The rear half of a small tilting camera's watertight case is needed for an inspection robot, 150 times a year. It tilts from 30 degrees down to 70 up between bracket cheeks 45 mm apart, with the bracket's floor 34 mm below the tilt axis. A servo horn takes 2 mm inside the right cheek; the left side pivots on an M3 screw. Inside goes the tilt servo, 14.6 × 20 × 8 mm, with its 4 mm output shaft on the tilt axis through the right wall, and lugs held by two M2 screws. The servo reaches 6 mm above its shaft's axis, 14 mm below it and 4 mm behind it, and its four edges from back to front are rounded to 2 mm. Its lugs start 5 mm from its back, and their screws stand 8.5 mm above and 16.5 mm below the axis, 9.5 mm in from the servo's right face. In front of it sits a 26 × 26 mm camera board, carried by the front cover, which follows this part's outline and has M2 threads at the corners of a 34 × 38 mm rectangle. The camera's lead enters from behind through a gland with a 5 mm long M6 × 0.75 stem. The case is splashed, and dripped on from above.

Servo, pivot and seals need accurate seats in one small block, so the body is milled from aluminium and anodised. At 150 a year a casting tool would not pay.

The outline is 40 × 44 mm, which leaves 0.5 mm beside the servo horn. The depth is 21 mm, with the tilt axis 9 mm from the back.

The main pocket stops 10 mm from the back, on a ledge for the servo's lugs. A deeper bay lets the servo down to a 5 mm back wall, as thick as the gland's stem is long.

The pocket is off centre. The right wall is only 2 mm, so the servo's shaft comes through it, with a 5.6 mm recess outside for an O-ring. The left wall is 6.5 mm, so the pivot's M3 hole can be blind: it stops 1.1 mm short of the inside and cannot leak.

The cover's screws enter from behind. Corner notches 9.5 mm deep sink their heads and shorten the screws. All other threads into the case are blind or sealed by the gland.

The part in OpenSCAD (millimetres):

```openscad
// Camera body. Its back face lies at z = 0; x points to the right, y down and z forward.

$fn = 96;
eps = 0.01;

CLEAR = [[2, 2.4], [3, 3.4], [4, 4.5], [5, 5.5], [6, 6.6]];
PITCH = [[2, 0.4], [3, 0.5], [4, 0.7], [5, 0.8], [6, 1]];
CAMERA = [40, 44, 21];
TILT_IN = 9;
CASE_SCREWS = [34, 38];
CASE_NOTCH = 2.8;
NOTCH_DEEP = 9.5;
CASE_R = 2;
CORNER_R = 2.7;
LEDGE = 10;
SERVO_FLOOR = 5;
SERVO_LUGS = [[8, -8.5], [8, 16.5]];
// Bays: [centre, size]
CAVITY = [[2.25, 0], [31.5, 28.6]];
LUG_BAY = [[6.5, 9.75], [12, 19.5]];
SERVO_BAY = [[7.75, 4], [20.5, 20.6]];
LEAD_THREAD = [6, 0.75];    // diameter, pitch
SHAFT_RECESS = [5.6, 1.3];  // diameter, depth
TILT_THREAD = 4.6;
SPLINE_HOLE = 4.2;
M2_THREAD = 4.7;
M2_DRILL = 5.5;

width = CAMERA[0];
height = CAMERA[1];
depth = CAMERA[2];

function corners(size, centre = [0, 0], inset = 0) =
    [for (b = [-1, 1], a = [-1, 1])
        centre + [a * (size[0] / 2 - inset), b * (size[1] / 2 - inset)]];

NOTCHES = corners(CASE_SCREWS, inset = -CASE_NOTCH);

module rounded_rectangle(size, r) {
    offset(r = r)
        square([size[0] - 2 * r, size[1] - 2 * r], center = true);
}

module bay(b) {
    translate(b[0])
        rounded_rectangle(b[1], CORNER_R);
}

// Goes down from z = 0
module bore(d, depth) {
    translate([0, 0, -depth])
        cylinder(d = d, h = depth + eps);
}

module tapped(d, thread, drill) {
    bore(d, thread);
    bore(d - lookup(d, PITCH), drill);
}

module camera_cavity() {
    bay(CAVITY);
    bay(LUG_BAY);
}

difference() {
    linear_extrude(depth)
        rounded_rectangle([width, height], CASE_R);

    // Corner notches
    for (p = NOTCHES)
        translate([p[0], p[1], -eps])
            linear_extrude(NOTCH_DEEP + eps)
                rounded_rectangle([4 * CASE_NOTCH, 4 * CASE_NOTCH], CASE_NOTCH);

    // Cavity and servo bay
    translate([0, 0, LEDGE])
        linear_extrude(depth - LEDGE + eps)
            camera_cavity();
    translate([0, 0, SERVO_FLOOR])
        linear_extrude(LEDGE - SERVO_FLOOR + eps)
            bay(SERVO_BAY);

    // Servo lug screws
    for (p = SERVO_LUGS)
        translate([p[0], p[1], LEDGE])
            tapped(2, M2_THREAD, M2_DRILL);

    // Lead hole and case screws
    translate([0, 0, depth]) {
        bore(LEAD_THREAD[0], depth + eps);
        for (p = corners(CASE_SCREWS))
            translate(p)
                bore(lookup(2, CLEAR), depth + eps);
    }

    // Servo shaft
    translate([width / 2, 0, TILT_IN])
        rotate([0, 90, 0]) {
            bore(SPLINE_HOLE, 3);
            bore(SHAFT_RECESS[0], SHAFT_RECESS[1]);
        }

    // Tilt screw
    translate([-width / 2, 0, TILT_IN])
        rotate([0, -90, 0])
            tapped(3, TILT_THREAD, TILT_THREAD + 0.8);
}
```
